A cover band closes the left rear of a round floor robot, just above the slot through which its scanners look out between 174 and 188 mm from the floor. By bearing from the front toward the left, it runs from the front band's end at 54° to the right band at 180°, outside a chassis plate of 320 mm radius at 205 to 213 mm high and below a panel and a tank that begin at 299.5 and 301 mm. It is screwed to M5 brackets whose flat faces, 20 mm wide, stand at a radius of 327.3 mm, 276 mm high, at 67°, 113° and 160°, and carries a 16 mm sonar at 140° and 255 mm high, a brake-release knob with a 30 mm body at 152° and 242 mm, and an M8 dock contact at 173° and 250 mm; knocks and wet cloths are daily life, and 1,500 are needed a year.

The band is an arc of ABS, 4 mm thick, injection moulded. Its lowest 10 mm lean in by 3.4 mm and still clear the chassis plate by 4.6 mm. It spans 126°, less than half a circle, so a simple two-part mould releases it.

Its outer radius of 331.5 mm puts the inner face 0.2 mm off the middle of each flat bracket and onto its two edges, so the screws clamp it without bending the arc. It stands from 203 to 297.5 mm high, which leaves the scanners' view free and a joint of 2 mm to the panel and 3.5 mm to the tank above. Each end stops 0.1° short, for a seam of 1.2 mm to its neighbour.

The holes point in six directions round the arc. Moulded, most would need slides of their own, which 1,500 a year don't repay, so they are drilled in a jig. Counterbores of 16 mm, 2 mm deep, take in most of the screw heads and leave 2 mm of plastic under them; an M5 button head is 2.75 mm high, so its rounded crown stands 0.75 mm out. The other holes have half a millimetre or more of play, or just fit the sonar.

The model, in build123d:

```python
"""Left band."""

import math
from build123d import *

COVER_WALL = 4
RECESS = (16, 2)
BAND_R, BAND_Z, BAND_SPLIT = 331.5, (203, 297.5), 54
BAND_SCREWS = (67, 113, 160)
BAND_SCREW_Z = 276
REAR_SONAR = (140, 255)
CONTACT = (173, 250)
RELEASE = (152, 242)
RELEASE_D = 30


def sin(a):
    return math.sin(math.radians(a))


def cos(a):
    return math.cos(math.radians(a))


def polar(r, bearing):
    return r * sin(bearing), -r * cos(bearing)


def block(x0, x1, y0, y1, z0, z1):
    return Solid.make_box(x1 - x0, y1 - y0, z1 - z0, Plane((x0, y0, z0)))


def rod(d, z0, z1, at=Plane.XY):
    return Solid.make_cylinder(d / 2, z1 - z0, at.offset(z0))


def outline(points, grow=0.0):
    """A face in XY through corners (x, y) or (x, y, radius), counter-clockwise, grown outward by grow."""
    corners, radii = [], []
    for a, b, c in zip(points[-1:] + points[:-1], points, points[1:] + points[:1]):
        u, v = (Vector(b[:2]) - Vector(a[:2])).normalized(), (Vector(c[:2]) - Vector(b[:2])).normalized()
        corners.append(Vector(b[:2]) + Vector(u.Y + v.Y, -u.X - v.X) * (grow / (1 + u.dot(v))))
        radii.append(b[2] + math.copysign(1, u.cross(v).Z) * grow if len(b) > 2 else 0)
    face = Face(Wire.make_polygon(corners))
    for corner, radius in zip(corners, radii):
        if radius > 0:
            face = face.fillet_2d(radius, [face.vertices().sort_by_distance(corner)[0]])
    return face


def prism(face, start, end, plane=Plane.XY):
    return Solid.extrude(plane.offset(start) * face, plane.z_dir * (end - start))


def facing(point, way, across=None):
    way = Vector(way).normalized()
    across = Vector(across) if across else Vector(1, 0, 0) if abs(way.Z) > 0.95 else Vector(0, 0, 1).cross(way)
    return Plane(point, x_dir=across - way * across.dot(way), z_dir=way)


def radial(r, bearing, z):
    return facing((*polar(r, bearing), z), (*polar(1, bearing), 0))


def bores(d, places, depth, clear=3):
    """Holes of one size that go in from the given faces."""
    return [rod(d, -depth, clear, place) for place in places]


def turned(points):
    """A solid of revolution about Z from corners (radius, z)."""
    return Solid.revolve(Plane.XZ * outline(points), 360, Axis.Z)


def sector(start, end):
    return prism(outline([(0, 0), *(polar(700, start + (end - start) * k / 4) for k in range(5))]), 0, 700)


def recessed(places):
    """A counterbore and a clearance hole for each M5 cover screw."""
    return [(RECESS[0], places, RECESS[1]), (6.5, places, 8)]


def drilled(holes):
    return [hole for d, places, depth in holes for hole in bores(d, places, depth)]


def band_ring(inset):
    z0, r = BAND_Z[0], BAND_R - inset
    return turned([(0, 170), (r - 22, 170), (r, z0 + 6 + inset / 3, 14 - inset), (r, 330), (0, 330)]).rotate(Axis.Z, 90)


def band_screws(side):
    return [radial(BAND_R, side * b, BAND_SCREW_Z) for b in BAND_SCREWS]


def side_band_holes(side):
    release = [(RELEASE_D + 0.5, [radial(BAND_R, *RELEASE)], 8)] if side > 0 else []
    return [(16, [radial(BAND_R, side * REAR_SONAR[0], REAR_SONAR[1])], 8), (9, [radial(BAND_R, side * CONTACT[0], CONTACT[1])], 8), *release]


def side_band_reach(side):
    return sector(*sorted((side * (BAND_SPLIT + 0.1), side * 179.9)))


side = 1
holes = True

with BuildPart() as band:
    add(band_ring(0).rotate(Axis.Z, 180) & block(-400, 400, -400, 400, *BAND_Z) & side_band_reach(side))
    add(band_ring(COVER_WALL).rotate(Axis.Z, 180), mode=Mode.SUBTRACT)
    if holes:
        add(drilled(recessed(band_screws(side)) + side_band_holes(side)), mode=Mode.SUBTRACT)

result = band.part
```
